A drone's camera gimbal hangs on rubber balls from two plates; this is the front one. Datum: midway between its two fixing points, which are lugs at x = ±65.5 mm. M3 screws come up through them, and a spread arm, 8.5 mm above the plate, is in the way of a spanner on a loose nut. Four balls hang 37 mm ahead, at x = ±28 and ±49. Their 9 mm necks button into 2 mm sheet. The plate rests on the lugs, which reach in to x = ±62. So it is lifted 13.5 mm behind its place, between two rails whose inner faces are at x = ±71.5, and slid forward onto the lugs. A lead drops from the hub at x = 0, 13 mm ahead of the lugs. In a 3 g landing the four balls pull down with 11 N together. Quantity: 400 a year.

The balls fix the sheet at 2 mm, and the screws need captive threads. Clinch nuts give these, and they want ductile metal, so the plate is 6061 aluminium, laser-cut and anodised.

It is 141 mm wide at the lugs, 1 mm clear of each rail as it goes up. Ahead of them it narrows to 116 mm, enough to surround the outer balls, and passes between the lugs with 4 mm to spare on each side. Ball holes are 9 mm. Clinch holes are 4.29 mm: the usual M3 nut has a shank of up to 4.22 mm and wants a hole of 4.25 to 4.33 mm, so a 4.2 mm hole could be 0.02 mm too small to let it in.

A 90 × 20 mm window lets the lead through and takes out about 10 g. It leaves two strips 13 mm wide. Where they begin to widen at the rear, the load acts 25 mm ahead: 11 × 25 / 17.3 mm³ = 16 MPa, far below yield. The edges are deburred, so that none cuts the lead or the rubber.

CAD program (FreeCAD, mm):

```python
"""Front carrier. Ahead is -y and up is +z; the datum midway between the fixing points is at y = -118."""

import FreeCAD as App
import Part
from FreeCAD import Vector

PLATE = 2
RAIL_D = 12
RAIL_X = 155 / 2
RAIL_CLAMPS = (-118, 34)
RAIL_CLAMP_LUG = 12
CARRIER_HALF, CLINCH_HOLE = RAIL_X - RAIL_D / 2 - 1, 4.29  # the carriers pass between the rails; an M3 clinch nut wants 4.25 to 4.33
DAMPER_NECK = 9
DAMPER_X, DAMPER_Y = (-49, -28, 28, 49), (-155, 36)
SIDES = (1, -1)


def both_hands(half):
    """An outline from its half at +x."""
    return half + [(-x, y) for x, y in reversed(half)]


CARRIER_HOLES = [(s * (RAIL_X - RAIL_CLAMP_LUG), y) for s in SIDES for y in RAIL_CLAMPS]


def outline(points, radius):
    """A plate through the points, with its corners rounded."""
    corners = [Vector(x, y, 0) for x, y in points]
    plate = Part.Face(Part.makePolygon(corners + corners[:1])).extrude(Vector(0, 0, PLATE))
    upright = [e for e in plate.Edges if e.BoundBox.ZLength > PLATE / 2]
    return plate.makeFillet(radius, upright)


def holes(points, d):
    return [Part.makeCylinder(d / 2, PLATE + 2, Vector(x, y, -1)) for x, y in points]


def window(x, y, wide, deep, radius=3):
    box = Part.makeBox(wide, deep, PLATE + 2, Vector(x - wide / 2, y - deep / 2, -1))
    upright = [e for e in box.Edges if e.BoundBox.ZLength > PLATE / 2]
    return box.makeFillet(radius, upright)


def carrier(half, end, openings=()):
    """One of the two plates from which the damper balls hang."""
    cutters = holes([(x, DAMPER_Y[end]) for x in DAMPER_X], DAMPER_NECK)
    cutters += holes([hole for hole in CARRIER_HOLES if hole[1] == RAIL_CLAMPS[end]], CLINCH_HOLE)
    for y, wide, deep in openings:
        cutters.append(window(0, y, wide, deep, 6))
    return outline(both_hands(half), 3).cut(cutters)


row, clamp = DAMPER_Y[0], RAIL_CLAMPS[0]

result = carrier([(58, row - 9), (58, clamp - 5), (CARRIER_HALF, clamp - 5), (CARRIER_HALF, clamp + 5)], 0, [(-134, 90, 20)])
Part.show(result)
```
